This is the left fine-focus knob of a microscope stand. It is turned with two fingers, many turns at a time, against 10 to 30 N mm, and it carries no scale.

It sits in front of a larger coarse knob that turns separately. The datum is the floor of a round recess in that knob's end, 46.8 mm across and 2 mm deep. Three screw holes, about 6.2 mm wide on a 17 mm radius, open in that floor and should be hidden.

A brass core fixes the knob to its shaft. The core is 10 mm across, lies from 1.0 to 13.0 mm out from the datum, and goes in from the datum side. The shaft ends at 13.5 mm. The core's M3 set screw is 9.0 mm out and must be reached with a key from the side.

We need 3,000 a year, for indoor use.

Finger feel and a clean cover over the screw holes shape this knob. It is moulded in ABS, which gives flutes, flange and core seat in one shot at 3,000 a year.

The grip is about 31 mm across with 30 fine flutes, so 30 N mm takes only 2 N at the rim. It ends 21.5 mm from the datum, which leaves about 19 mm for the fingers.

At its foot is a flange 46 mm across and 2 mm thick. It sits in the recess with 0.4 mm round it and 0.5 mm behind it, so the two knobs turn without rubbing. The screw holes reach a radius of 20.1 mm and are covered.

Inside, a 13.4 mm boss holds the brass core in a 9.9 mm hole, a 0.1 mm press. The hole narrows behind the core, and that shoulder sets how far it goes in. Walls are about 2 mm with draft. A 3.2 mm side hole lets the key through.

The model, in FreeCAD:

```python
"""Fine knob, along z. The brief's datum, the recess floor, is at z = knob_face_y = 72.5, and +z points out toward the grip's end."""

import FreeCAD as App
import Part
from FreeCAD import Vector
from math import acos, cos, pi, radians, sin, tan

draft, core_draft = 1, 2
knob_y = 41
knob_l = 33.5
knob_wall = 2
knob_face_y = knob_y + knob_l - 2
dial_y = knob_face_y + 0.5
dial_d = 46
dial_t = 2
fine_knob_l = 21
fine_knob_d = 30
washer_t, insert_d, insert_l, insert_screw, set_screw_hole = 0.5, 10, 12, 8, 3.2
insert_y, insert_seat = knob_face_y + 2 * washer_t, insert_d - 0.1


def drafted(d, z0, z1, angle=core_draft):
    """A boss or cored hole that is d across at z0 and widens toward z1."""
    wide = d / 2 + abs(z1 - z0) * tan(radians(angle))
    r1, r2 = (d / 2, wide) if z1 > z0 else (wide, d / 2)
    return Part.makeCone(r1, r2, abs(z1 - z0), Vector(0, 0, min(z0, z1)))


def fluted(d, count, flute_d, depth, z):
    """The outline of a circle with round flutes, at height z."""
    def at(radius, angle):
        return Vector(radius * cos(angle), radius * sin(angle), z)

    r = d / 2
    centre = (d + flute_d) / 2 - depth
    half = acos((r**2 + centre**2 - (flute_d / 2)**2) / (2 * r * centre))
    step = 2 * pi / count
    edges = []
    for i in range(count):
        a = (i + 0.5) * step
        start, end = at(r, a - half), at(r, a + half)
        edges.append(Part.Arc(start, at(r - depth, a), end).toShape())
        edges.append(Part.Arc(end, at(r, a + step / 2), at(r, a + step - half)).toShape())
    return Part.Wire(edges)


def fine_knob_room():
    floor = dial_y + fine_knob_l - knob_wall
    room = drafted(fine_knob_d - 2 * knob_wall, floor, dial_y, core_draft)
    room = room.cut(drafted(insert_d + 3.4, insert_y, floor, 0.5))
    return room.fuse(drafted(insert_d - 1.5, floor, dial_y, draft)).removeSplitter()


def fine_knob_blank():
    top = dial_y + fine_knob_l
    skirt = drafted(dial_d - 0.2, dial_y + dial_t, dial_y)
    grip = Part.makeLoft([
        fluted(fine_knob_d + 1.5, 30, 1.6, 0.35, dial_y + dial_t),
        fluted(fine_knob_d + 0.3, 30, 1.6, 0.35, top - 1),
    ], True)
    crown = drafted(fine_knob_d - 2.5, top, top - 1, 45)
    blank = skirt.fuse(grip).fuse(crown).removeSplitter()
    return blank.cut(fine_knob_room())


part = fine_knob_blank()
part = part.cut(Part.makeCylinder(insert_seat / 2, insert_y + insert_l - dial_y, Vector(0, 0, dial_y)))
# for the set screw's key
part = part.cut(Part.makeCylinder(set_screw_hole / 2, dial_d, Vector(0, 0, insert_y + insert_screw), Vector(1, 0, 0)))

result = part.removeSplitter()
Part.show(result)
```
